The rod of a double-acting air cylinder passes through both end caps, drives a tool from either end and carries the tool's air inside.

With the piston at mid-stroke, measured from its middle:

- Cap outer faces at ±30.25 mm; stroke ±7.5 mm.
- A bush and a lip seal for 16 f7 in each cap.
- A two-piece aluminium piston, 9 mm long in all, with an O-ring of 16 x 1 mm inside. The O-ring is slid on from one end and sits within 1 mm of the middle. The piston must hold against 4.6 kN both ways.
- Tools screw onto M12 x 1.25, at least 20 mm long, at both ends. A spanner must hold the rod beside the thread, in any position.
- Tips at most 55 mm outside a cap, with up to 50 N sideways.
- Air passage at least 5 mm, without leaks to the cylinder.

Make 5,000 a year.

One length of ground stainless 304 tube, 138.5 mm long with a 6 mm bore, does all of this: there is no joint to leak, and the bearing surface is bought finished.

The piston's two pieces are staked into two grooves, 15 mm in diameter and 1 mm wide, each with a square outer flank. One flank offers 24 mm², so 4.6 kN presses on it with about 194 MPa. On its inner side each groove rises at 20°, so the O-ring slides up to its ground seat uncut. The shoulders behind the threads have the same slope for the lip seals.

The thread relief, 10.3 mm across, is the weakest section: 55 mm², or 84 MPa at 4.6 kN, plus 13 MPa of bending.

Flats 13 mm across and 5.5 mm long take the spanner. At the retracted end they stop 2 mm outside the cap, so they never reach the seal at work. At assembly the seals must pass them, and their square inner ends would cut the lips and could nick the O-ring: slide the O-ring and the caps on over a fitting sleeve, no wider than the rod, with two tongues that fill the flats. Both ends are alike, so the rod fits either way round.

The model, in OpenSCAD:

```openscad
// Rod. Z runs from one tip to the other, and both ends are alike.

$fn = 96;
EPS = 0.01;

STROKE = 15;
LENGTH = 60.5;  // over both caps
CAP_T = 14.5;
EDGE = 0.3;  // broken edges
SPIGOT_L = 2.5;
CAP_L = CAP_T + SPIGOT_L;
STOP_SEAT_L = 2;
STOP_FLOOR = CAP_L - STOP_SEAT_L;
ROD_NOMINAL = 16;
ROD_D = 15.97;
PASSAGE_D = 6;
END_D = 12;
END_L = 24;
END_RELIEF_D = 10.3;  // the thinnest section: 55 mm2, which yields at 11 kN
END_RELIEF_L = 3;
END_RELIEF_R = 0.75;
END_TIP = 0.9;
RAMP_ANGLE = 20;  // the rod's lead-ins for seals and O-ring, with rounded crests (ISO 3601-2)
RAMP_R = 1;
RAMP_SLOPE = tan(RAMP_ANGLE);
SHOULDER_D = 14.8;
SHOULDER_LEAD = (ROD_D - SHOULDER_D) / 2 / RAMP_SLOPE;
FLATS_AF = 13;  // for a 13 mm spanner
FLATS_L = 5.5;
STANDOUT = 7.5;  // shoulder to cap at the short end
ROD_L = LENGTH + STROKE + 2 * (STANDOUT + END_L);
STAKE_D = 15;
STAKE_W = 1;
STAKE_AT = 0.3;  // each groove starts 0.3 inside the piston's end face
STAKE_LEAD = 1;  // lead-in from each groove up to the O-ring's seat between them; it rises 0.36, the ring is squeezed 0.24
STAKE_LEAD_D = ROD_D - 2 * STAKE_LEAD * RAMP_SLOPE;
STOP_PROUD = 1.25;
STOP_T = STOP_SEAT_L + STOP_PROUD;
STOP_FACE = STOP_FLOOR + STOP_T;  // from the cap's outer face
SHANK_END = END_L + STANDOUT + STROKE + STOP_FACE;  // rod tip to piston face, from either end

relief = END_L - END_RELIEF_L;
stake = SHANK_END + STAKE_AT;
shank = END_L + SHOULDER_LEAD;
seat = stake + STAKE_W + STAKE_LEAD;

// one end's corners: diameter, z, fillet radius
corners = [
    [PASSAGE_D, EDGE, 0],
    [PASSAGE_D + 2 * EDGE, 0, 0],
    [END_D - 2 * END_TIP, 0, 0],
    [END_D, END_TIP, 0],
    [END_D, relief, 0],
    [END_RELIEF_D, relief, END_RELIEF_R],
    [END_RELIEF_D, END_L, END_RELIEF_R],
    [SHOULDER_D, END_L, 0],
    [ROD_D, shank, RAMP_R],
    [ROD_D, stake, 0],
    [STAKE_D, stake, 0],
    [STAKE_D, stake + STAKE_W, 0],
    [STAKE_LEAD_D, stake + STAKE_W, 0],
    [ROD_D, seat, RAMP_R]
];

function unit(v) = v / norm(v);

// points of the arc that rounds corner p between its neighbours a and b
function fillet(a, p, b, r) =
    let (
        u = unit(a - p),
        v = unit(b - p),
        half = acos(u * v) / 2,
        centre = p + unit(u + v) * r / sin(half),
        start = p + u * r / tan(half) - centre,
        from = atan2(start[1], start[0]),
        sweep = (cross(u, v) > 0 ? -1 : 1) * (180 - 2 * half),
        steps = ceil($fn * abs(sweep) / 360)
    )
    [for (i = [0 : steps])
        let (t = from + sweep * i / steps)
        centre + r * [cos(t), sin(t)]];

module section() {
    n = len(corners);
    both = concat(corners,
                  [for (i = [n - 1 : -1 : 0]) [corners[i][0], ROD_L - corners[i][1], corners[i][2]]]);
    points = [for (c = both) [c[0] / 2, c[1]]];
    m = len(points);
    polygon([for (i = [0 : m - 1])
        each both[i][2] > 0
            ? fillet(points[(i + m - 1) % m], points[i], points[(i + 1) % m], both[i][2])
            : [points[i]]]);
}

module flats() {
    for (side = [-1, 1])
        translate([side * (FLATS_AF + ROD_NOMINAL) / 2, 0, END_L + (FLATS_L - EPS) / 2])
            cube([ROD_NOMINAL, ROD_NOMINAL, FLATS_L + EPS], center = true);
}

difference() {
    rotate_extrude() section();
    flats();
    translate([0, 0, ROD_L]) mirror([0, 0, 1]) flats();
}
```
